- A 225 mm fan wheel needs its blade passages closed on the inlet side, with a mouth for the air.
- It turns at 2,560 rpm, clockwise seen from the inlet. Fitters check the direction by eye.
- Datum: the fan's axis, with height 0 at the blade tops' outer ends.
- Six PA6-GF30 blades, 60° apart, stand on a back plate. Their tops rise inward at 6°, then curve up to the mouth at 14.8 mm radius.
- One blade's centreline arcs anticlockwise through radius 64.4 mm at 24.5°, 91.4 at 54.5° and 110.6 at 75.3°. From 30 to 96 % of its length each top carries a tongue: 1.65 mm wide up to 1.3 mm, then 1.15 mm wide up to 1.7 mm.
- A fixed inlet ring, 151 mm outside, enters the mouth and is centred at fitting.
- Room: 250 mm across, up to height 32.
- Damp, dusty air, −30 to +50 °C.
- Quantity: 50,000 a year.

PA6-GF30 is the blades' own plastic, so the shroud can be welded to them ultrasonically. The quantity pays for a mould.

Spinning stress is about ρu² = 1,360 × 30² = 1.2 MPa, so strength doesn't set the 2.8 mm wall. The wall has to take the weld grooves and stay stiff between blades. A rim 1.9 mm wide and 3 mm high stiffens the outer edge.

Each groove is 1.4 mm wide. The tongue's 1.15 mm tip enters freely and centres the part, then 0.25 mm of the wider foot melts. The groove is 2 mm deep, which leaves 0.3 mm above the tongue for flash and 0.8 mm of wall over it.

The mouth is 155 mm across, which leaves 2 mm all round the inlet ring. Its bore widens slightly toward the blades, so the mould's core comes out on that side. The inner face follows the blade tops and turns the air outward without a sharp edge.

A raised arrow shows the direction of rotation. Six ring marks are sunk 0.5 mm into the outer face.

CAD program (CadQuery, mm):

```python
"""Shroud."""

from math import cos, radians, sin, tan
import cadquery as cq

WHEEL_R, INLET_R = 112.5, 77.5
OUTLET_W = 47
SHROUD_T, SHROUD_H, SHROUD_SLOPE, THROAT_R = 2.8, 17.5, 6, 12
RIM_W, RIM_H, LIP_ROUND = 1.9, 5.8, 0.4
BLADES, BLADE_ANGLE = 6, 26.5
CAMBER = [(64.4, -2), (91.4, 28), (110.6, 48.8)]  # radius and angle of a blade's nose, middle and tail
TONGUE_W, TONGUE_H, TONGUE_SPAN = 1.4, 1.7, (0.3, 0.96)  # weld tongue along each blade's top, as welded
FLASH_TRAP = 0.3
MARK_R, MARK_D, MARK_W, MARK_ANGLE, RELIEF = 100.5, 9.4, 0.9, 34, 0.5
ARROW_R, ARROW_ANGLE = 104.2, 162


def turned(points):
    """The solid of revolution of an outline of (radius, height)."""
    return cq.Workplane("XZ").polyline(points).close().revolve()


def under_shroud(wall=0.0):
    """The air passage, from the back plate up to a face that lies `wall` beyond the shroud's inner face."""
    lip = INLET_R + 0.9 * wall
    rise = (WHEEL_R - lip) * tan(radians(SHROUD_SLOPE))
    throat = (lip + 0.3, rise + wall)
    profile = (
        cq.Sketch()
        .polygon([
            (WHEEL_R, wall), throat, (lip, SHROUD_H), (0, SHROUD_H),
            (0, -OUTLET_W), (WHEEL_R, -OUTLET_W), (WHEEL_R, wall),
        ])
        .vertices(cq.selectors.NearestToPointSelector((*throat, 0)))
        .fillet(THROAT_R + SHROUD_T - wall)
    )
    return cq.Workplane("XZ").placeSketch(profile).revolve()


def camber():
    return cq.Edge.makeThreePointArc(*(cq.Vector(r * cos(radians(a)), r * sin(radians(a)), 0) for r, a in CAMBER))


def tongues(width, height):
    """Strips along the blade tops that reach evenly into the shroud, from the plane of its rim."""
    start, end = TONGUE_SPAN
    arc = camber()
    nose, middle, tail = (arc.positionAt(t).toTuple()[:2] for t in (start, (start + end) / 2, end))
    strip = cq.Workplane("XY").moveTo(*nose).threePointArc(middle, tail).offset2D(width / 2).extrude(SHROUD_H).val()
    return (
        cq.Workplane("XY")
        .polarArray(0, BLADE_ANGLE, 360, BLADES)
        .eachpoint(lambda loc: strip.moved(loc), True, combine=True)
        .intersect(under_shroud().translate((0, 0, height)))
    )


marks = (
    cq.Workplane("XY")
    .polarArray(MARK_R, MARK_ANGLE, 360, BLADES)
    .circle(MARK_D / 2)
    .circle(MARK_D / 2 - MARK_W)
    .extrude(RIM_H)
    .cut(under_shroud(SHROUD_T - RELIEF))
)
arrow = (  # the way the wheel turns
    cq.Workplane("XY")
    .polyline([(0, -6.5), (1.8, 0), (0.5, 0), (0.5, 6.5), (-0.5, 6.5), (-0.5, 0), (-1.8, 0)])
    .close()
    .extrude(RIM_H)
    .translate((ARROW_R, 0, 0))
    .rotate((0, 0, 0), (0, 0, 1), ARROW_ANGLE)
    .intersect(under_shroud(SHROUD_T + RELIEF))
)
shroud = (
    under_shroud(SHROUD_T)
    .union(turned([(WHEEL_R - RIM_W, SHROUD_T), (WHEEL_R, SHROUD_T), (WHEEL_R - 0.1, RIM_H), (WHEEL_R - RIM_W + 0.1, RIM_H)]))
    .union(arrow)
    .cut(marks)
    .cut(under_shroud())
    .cut(tongues(TONGUE_W, TONGUE_H + FLASH_TRAP))
    .edges("%CIRCLE")
    .filter(lambda e: min(abs(e.Center().z - z) for z in (RIM_H, SHROUD_H)) < 0.01)
    .fillet(LIP_ROUND)
)

result = shroud
```
